Under the nose of a robot arm this part holds the rotary spline nut that guides a vertical Ø16 shaft; heights count down from the arm's underside, which has a Ø56 bore, six M3 threads on Ø65 (first at 30°) and a Ø3 dowel at 0° on that circle, 4 mm proud. The nut's Ø54 flange must rest 2 mm above the underside, with six M3 screws on Ø48; its Ø42 bearing ring reaches 15 mm down and its turning Ø32 body 38.4 mm, and at 77 mm an end ring with a Ø25 spigot is held by three M3 screws on Ø34. The tool pushes sideways with about 80 N at 331 mm down as the robot's shoulder speeds up, the shaft's stop pushes the end ring up with 440 N, the arm's nose is Ø82, and 500 a year are needed for indoor use.

The shaft runs true only if the nut's seat is in line with the arm's bore. So the Ø56 pilot, the flange face and the Ø42 seat are turned in one chucking, from 6061 bar.

Inside, the Ø42 seat goes 17 mm deep, 2 mm past the bearing ring. A Ø36 room follows down to 40 mm, which leaves 2 mm round the turning body. Below it, Ø25 takes the end ring's spigot.

The outside steps down with the need. Ø73 carries the mounting screws. Ø58 lets their heads sit under that 18 mm flange with 0.75 mm to spare. Ø43 leaves 3 mm of metal on each side of the end ring's threads.

If the sleeve alone took the tool's push, the joint would see 80 × 0.331 = 26 N m, or about 270 N in the worst M3. The stop's force presses the sleeve against the arm and doesn't load these screws. A 3.2 mm hole clears the dowel. The outside is painted, but the pilot and the flange face stay bare: the pilot has only 0.03 mm of play in the arm's bore, less than a coat of paint takes up.

The part in CadQuery (millimetres):

```python
"""Sleeve."""

import math
import cadquery as cq


def polar(radius, angle, x=0):
    return x + radius * math.cos(math.radians(angle)), radius * math.sin(math.radians(angle))


def bolt_circle(diameter, count, start=0, x=0):
    return [polar(diameter / 2, start + 360 * k / count, x) for k in range(count)]


def slant(angle):
    return math.tan(math.radians(angle))


PITCH = {3: 0.5, 4: 0.7, 5: 0.8, 6: 1, 8: 1.25, 10: 1.5, 16: 2}  # ISO metric coarse
CLEARANCE = {3: 3.4, 4: 4.5, 5: 5.5, 10: 11}  # ISO 273 medium
DRILL_POINT, LEAD_IN, PILOT_PLAY = 140, 0.5, 0.03
DOWEL_SEAT = 6
DOWEL_SLIP = 3.2
NUT_RING = 42
NUT_FLANGE_HOLES = bolt_circle(48, 6)
SLEEVE_STEPS = [(73, 18), (58, 44), (43, 77)]
SLEEVE_PILOT, SLEEVE_PILOT_HEIGHT, SLEEVE_BORES = 56, 2, [(NUT_RING, 17), (36, 40), (25, 77)]
SLEEVE_HOLES, SLEEVE_DOWEL, SLEEVE_THREAD = bolt_circle(65, 6, 30), polar(32.5, 0), 8
END_RING_HOLES = bolt_circle(34, 3)


def turned(points):
    """A solid of revolution about z, through (diameter, height)."""
    corners = [(d / 2, z) for d, z in points]
    return cq.Workplane("XZ").polyline(corners).close().revolve(360, (0, 0, 0), (0, 1, 0))


def broken(points, breaks=(), size=LEAD_IN):
    """The points of a turned piece; breaks: the indices of the corners that are chamfered."""
    out = []
    for k, (d, z) in enumerate(points):
        if k not in breaks:
            out.append((d, z))
            continue
        for other_d, other_z in (points[k - 1], points[(k + 1) % len(points)]):
            part = size / math.hypot((other_d - d) / 2, other_z - z)
            out.append((d + (other_d - d) * part, z + (other_z - z) * part))
    return out


def drill_tip(diameter):
    return diameter / 2 / slant(DRILL_POINT / 2)


def tap_drill_depth(size, depth):
    return depth + 3 * PITCH[size]


def drilled(diameter, depth):
    return turned([(0, 0), (diameter, 0), (diameter, -depth), (0, -depth - drill_tip(diameter))]).val()


def tapped(size, depth):
    core, bottom = size - PITCH[size], tap_drill_depth(size, depth)
    return turned(
        [(0, 0), (size, 0), (size, -depth), (core, -depth), (core, -bottom), (0, -bottom - drill_tip(core))]
    ).val()


(first, first_end), (second, second_end), (third, end) = SLEEVE_STEPS
(ring, ring_end), (room, room_end), (throat, _) = SLEEVE_BORES
pilot, top = SLEEVE_PILOT - PILOT_PLAY, SLEEVE_PILOT_HEIGHT
outside = [(third, -end), (third, -second_end), (second, -second_end), (second, -first_end), (first, -first_end), (first, 0), (pilot, 0), (pilot, top)]
inside = [(ring, top), (ring, -ring_end), (room, -ring_end), (room, -room_end), (throat, -room_end), (throat, -end)]

flange_face = cq.Workplane("XY")
pilot_face = cq.Workplane("XY", origin=(0, 0, top))
end_face = cq.Workplane(cq.Plane(origin=(0, 0, -end), xDir=(1, 0, 0), normal=(0, 0, -1)))
dowel_hole = drilled(DOWEL_SLIP, DOWEL_SEAT)
screw_hole = tapped(3, SLEEVE_THREAD)

sleeve = (
    turned(broken([*outside, *inside], (0, 2, 4, 5, 7, 8, 13)))
    .copyWorkplane(flange_face)
    .pushPoints(SLEEVE_HOLES)
    .hole(CLEARANCE[3], first_end)
    .copyWorkplane(flange_face)
    .pushPoints([SLEEVE_DOWEL])
    .cutEach(lambda loc: dowel_hole.moved(loc), True)
    .copyWorkplane(pilot_face)
    .pushPoints(NUT_FLANGE_HOLES)
    .cutEach(lambda loc: screw_hole.moved(loc), True)
    .copyWorkplane(end_face)
    .pushPoints(END_RING_HOLES)
    .cutEach(lambda loc: screw_hole.moved(loc), True)
)

result = sleeve
```
